- Closes the back of a humanoid robot's chest and carries its controls.
- Datum: middle plane; heights z from the hip axis; depths behind the trunk's rear wall.
- M3 threads in that wall at x = ±52, z = 257 and 438.
- The front shell ends in a plane 72 mm ahead of the wall, with corners (x, z) at (76, 505), (136, 466), (143, 395) and (121, 209).
- Shoulder drives, 80 mm across, pass out through both sides at z = 494 in that plane. A 5 mm arm lead leaves beside each, 31 mm behind the plane at z = 462.
- The frame's neck, 156 x 90 mm, rises through the top.
- Three switches at z = 420 (x = -30, 0, 30) and a charge socket at x = 0, z = 274: 16 mm threads, 20 mm flanges, 28 mm deep behind the panel, leads straight on.
- The electronics inside have no fan.
- One for each robot, 30 a year.

The controls set the depth. They reach 28 mm inward and their leads need room to turn, so the rear face lies flat, 40 mm behind the wall, which leaves 12 mm. From there facets run forward to the front shell's corners, with a 0.6 mm seam.

Thirty a year suits nylon powder printing, with 1.6 mm walls and paint. Four 10 mm posts reach from the shell to the wall. Their screws sit in deep wells with 7 mm of post under the heads, so short M3 screws will do.

The sides are cut out to 88 mm round the shoulder drives, 4 mm clear, with a 14 mm notch for each arm's lead.

Warm air leaves through eighteen slots, 38 x 3.5 mm, in two columns between the switches and the socket. The lowest pair runs into the edge of the socket's 16.3 mm hole. I accept that, since the socket's 20 mm flange covers the place.

The model, in CadQuery:

```python
"""Back cover. y runs rearward from the plane in which the front shell ends, so the rear wall's outer face lies at y = 72."""

import math
import cadquery as cq

SHOULDER_Z = 494
CLEAR = {2.5: 2.9, 3: 3.4, 4: 4.5, 5: 5.5}  # ISO 273 medium
CAP_HEAD = {3: 5.5, 4: 7, 5: 8.5}  # ISO 4762

ARM_D = 80
FRAME_IN = 72
PLATE = 6
FRAME_OUT = FRAME_IN + PLATE
FRAME_BACK = 72
FRAME_TOP = 538
NECK = 45
SHOULDER_NOTCH = (31, 462)
SHELL, SEAM, CHEST_FRONT, CHEST_BACK, CHEST_BOTTOM, CHEST_TOP = 1.6, 0.6, -122, 112, 209, 505
CHEST = [(76, -68, CHEST_TOP), (134, -62, 466), (133, -58, 375), (119, -82, 309), (98, -90, CHEST_BOTTOM), (50, -112, CHEST_BOTTOM),
         (50, CHEST_FRONT, 387), (50, CHEST_FRONT, 372), (26, CHEST_FRONT, 412), (26, -99, 462),
         (76, 0, CHEST_TOP), (136, 0, 466), (143, 0, 395), (121, 0, CHEST_BOTTOM),
         (76, 80, CHEST_TOP), (118, 76, 460), (122, 74, 380), (100, 80, CHEST_BOTTOM), (60, CHEST_BACK, 440), (60, CHEST_BACK, 250), (60, 102, CHEST_BOTTOM)]
BACK_BOLTS = [(x, z) for x in (-52, 52) for z in (257, 438)]
PANEL, PANEL_HOLE = {"Stop button": (30, 420), "Start button": (0, 420), "Main switch": (-30, 420), "Charge socket": (0, 274)}, 16


def block(x0, x1, y0, y1, z0, z1):
    return cq.Workplane("XY", origin=(x0, y0, z0)).box(x1 - x0, y1 - y0, z1 - z0, centered=False)


def chest_facets():
    """The planes that touch three corners and have all others behind them."""
    points, planes = [cq.Vector(s * x, y, z) for x, y, z in CHEST for s in (-1, 1)], {}
    for i, a in enumerate(points):
        for j, b in enumerate(points[:i]):
            for c in points[:j]:
                normal = (b - a).cross(c - a)
                if normal.Length > 1:
                    normal = normal.normalized() * math.copysign(1, normal.dot(a - cq.Vector(0, 0, 350)))
                    if all(normal.dot(p - a) < 1e-6 for p in points):
                        planes[tuple(round(v, 5) + 0 for v in normal.toTuple())] = cq.Plane(origin=a, normal=normal)
    return list(planes.values())


FACETS = chest_facets()


def chest_body(inset=0):
    body = block(-150, 150, -130, 130, CHEST_BOTTOM - inset, CHEST_TOP + 5)
    for plane in FACETS:
        if plane.zDir.z > -0.99:
            body = body.cut(cq.Workplane(plane).workplane(offset=-inset).rect(1200, 1200).extrude(600))
    return body


def chest_skin():
    return (
        chest_body()
        .cut(chest_body(SHELL))
        .cut(block(-FRAME_OUT - 1, FRAME_OUT + 1, -NECK - 2, NECK + 2, SHOULDER_Z - 10, FRAME_TOP))
        .cut(cq.Workplane("YZ").center(0, SHOULDER_Z).circle((ARM_D + 8) / 2).extrude(150, both=True))
    )


def inside_chest(post):
    """A post that ends within the shell's wall."""
    return post.intersect(chest_body(SHELL / 2))


def make_back_cover():
    """Vented, with the stop and start buttons, the main switch and the charge socket"""
    cover = chest_skin().intersect(block(-150, 150, SEAM / 2, 130, CHEST_BOTTOM, FRAME_TOP))

    bolts = cq.Workplane("XZ", origin=(0, 130, 0)).pushPoints(BACK_BOLTS)
    depth = 130 - FRAME_BACK
    cover = (
        cover.union(inside_chest(bolts.circle(10 / 2).extrude(depth)))
        .cut(cq.Workplane("XZ", origin=(0, 130, 0)).pushPoints(BACK_BOLTS).circle((CAP_HEAD[3] + 1) / 2).extrude(depth - 7))
        .cut(cq.Workplane("XZ", origin=(0, 130, 0)).pushPoints(BACK_BOLTS).circle(CLEAR[3] / 2).extrude(depth))
    )

    cover = cover.cut(cq.Workplane("YZ").center(*SHOULDER_NOTCH).circle(14 / 2).extrude(150, both=True))  # cable way

    panel_holes = (
        cq.Workplane("XZ", origin=(0, CHEST_BACK, 0))
        .pushPoints(list(PANEL.values()))
        .circle((PANEL_HOLE + 0.3) / 2)
        .extrude(SHELL)
    )
    vents = (
        cq.Workplane("XZ", origin=(0, CHEST_BACK, 315))
        .rarray(44, 9, 2, 9)
        .slot2D(38, 3.5)
        .extrude(SHELL)
    )
    return cover.cut(panel_holes).cut(vents)


result = make_back_cover()
```
